Design the ring that encloses the gears of a 120 kNm rotary drilling head and holds their oil. All positions are from the main wheel's axis. The wheel is 714 mm over its teeth; four pinions of 168 mm stand 429 mm out, at 0, 60, 120 and 180 degrees, the first and last level with the axis. Bearings in a back plate and a front cover sit level with the ring's two faces, 160 mm apart. The back plate is welded to the ring's rear face, oil-tight; the cover comes off. The carriage deck lies 391 mm below the axis, with 2 mm of shim on it. Half the gears' reaction, about 73 kNm, comes back from the cover through the ring. There is room for 1,300 mm of width and 620 mm above the axis. Eight a year.

Eight a year don't pay for a casting pattern, so the ring is cut from 170 mm S355 plate and milled to 160, with 5 to come off each face. It is 1,260 wide, with its foot 389 below the axis and its top 590 above.

The bath follows the gears. Under the wheel it is an arc of 366 radius, 9 mm clear of the teeth, which leaves 23 mm of floor. Beside the level pinions it is 545 out, 32 clear. The sides stay 85 thick, enough for the threads.

Sixteen M20 holes, 40 deep, take the cover. Two 25 mm dowel holes fix its place, so the bearing seats stay in line when it is taken off. Four M24 holes in the foot, 48 deep and 1,160 apart across the ring, hold it to the deck from below. Six 8 mm tooling holes pass right through. The edges of ring and bath are broken by 0.3, those of the bolt and dowel holes are not.

The part in FreeCAD (millimetres):

```python
"""Gear case, drawn about the main wheel's axis: y is up, and z runs from the cover's face (z = 0) to the back plate's."""

import math
import FreeCAD as App
import Part
from FreeCAD import Vector

Y = Vector(0, 1, 0)
Z = Vector(0, 0, 1)
SIDES = (-1, 1)
AXIS_Z = 1690  # height of the drill axis on the rig; in this part the axis runs along z
EDGE_BREAK = 0.3  # cut edges that a hand meets are dressed to this before welding and painting
FRAME_Z = 805
LOWER_H = 250
UPPER_H = 180
RAIL_T = 25
RAIL_Z = FRAME_Z + LOWER_H + UPPER_H + RAIL_T
PAD = (400, 100, 14)
DECK_T = 25
DECK_Z = RAIL_Z + PAD[2]
DECK_TOP = DECK_Z + DECK_T
HEAD_Y = 630
HEAD_SHOULDER = 240
HEAD_TOP_Y = 390
HEAD_TOP = 590
HEAD_BOTTOM = DECK_TOP - AXIS_Z
CASE_T = 160
FOOT_BOLTS, FOOT_SHIM = (80, 1160), (150, 320, 2)  # from under the deck, through shims chosen to the gap
COVER_BOLTS = [(s * y, z) for s in SIDES for y, z in ((140, -366), (290, -326), (430, -226), (580, -100), (580, 140), (455, 335), (315, 522), (105, 525))]
TOOLING_HOLES = [(s * y, z) for s in SIDES for y, z in ((560, -320), (595, 220), (380, 540))]  # through case and back plate; they also vent the weld
DOWELS = [(-580, 20), (580, 20)]
DOWEL_D = 25


def outline(*corners):
    """A face through corners (x, y), or (x, y, radius) where they are rounded."""
    points = [Vector(corner[0], corner[1], 0) for corner in corners]
    bends = []
    for i, corner in enumerate(corners):
        point = points[i]
        if len(corner) == 2:
            bends.append((point,))
            continue
        radius = corner[2]
        back = (points[i - 1] - point).normalize()
        ahead = (points[(i + 1) % len(points)] - point).normalize()
        half = back.getAngle(ahead) / 2
        reach = radius / math.tan(half)
        middle = point + (back + ahead).normalize() * (radius / math.sin(half) - radius)
        bends.append((point + back * reach, middle, point + ahead * reach))

    edges = []
    for i, bend in enumerate(bends):
        edges.append(Part.LineSegment(bends[i - 1][-1], bend[0]).toShape())
        if len(bend) == 3:
            edges.append(Part.Arc(*bend).toShape())
    return Part.Face(Part.Wire(edges))


def both_halves(*corners):
    return [*corners, *((-x, *rest) for x, *rest in corners[::-1] if x)]


def outline_broken(piece):
    """For the gearbox's plates, whose holes are filled by bolts, dowels and bearings."""
    # the rims of both faces, and the two upright corners at the foot
    foot = piece.BoundBox.YMin
    edges = [e for e in piece.Edges if e.BoundBox.ZLength < 1 or e.CenterOfMass.y < foot + 1]
    return piece.makeChamfer(EDGE_BREAK, edges)


HEAD_OUTLINE = both_halves((HEAD_Y, HEAD_BOTTOM + FOOT_SHIM[2]), (HEAD_Y, HEAD_SHOULDER, 20), (HEAD_TOP_Y, HEAD_TOP, 20))


def make_gear_case():
    case = outline(*HEAD_OUTLINE).extrude(Z * CASE_T)
    oil_bath = outline(*both_halves((0, -427, 366), (545, -100, 100), (545, 150, 100), (300, 490, 100))).extrude(Z * CASE_T)
    case = outline_broken(case.cut(oil_bath))

    holes = [Part.makeCylinder(20 / 2, 40, Vector(x, y, 0)) for x, y in COVER_BOLTS]
    holes += [Part.makeCylinder(DOWEL_D / 2, CASE_T, Vector(x, y, 0)) for x, y in DOWELS]
    holes += [Part.makeCylinder(8 / 2, CASE_T, Vector(x, y, 0)) for x, y in TOOLING_HOLES]
    for i in SIDES:
        for j in SIDES:
            start = Vector(i * FOOT_BOLTS[1] / 2, HEAD_BOTTOM + FOOT_SHIM[2], CASE_T / 2 + j * FOOT_BOLTS[0] / 2)
            holes.append(Part.makeCylinder(24 / 2, 48, start, Y))
    return case.cut(holes)


result = make_gear_case()
Part.show(result)
```
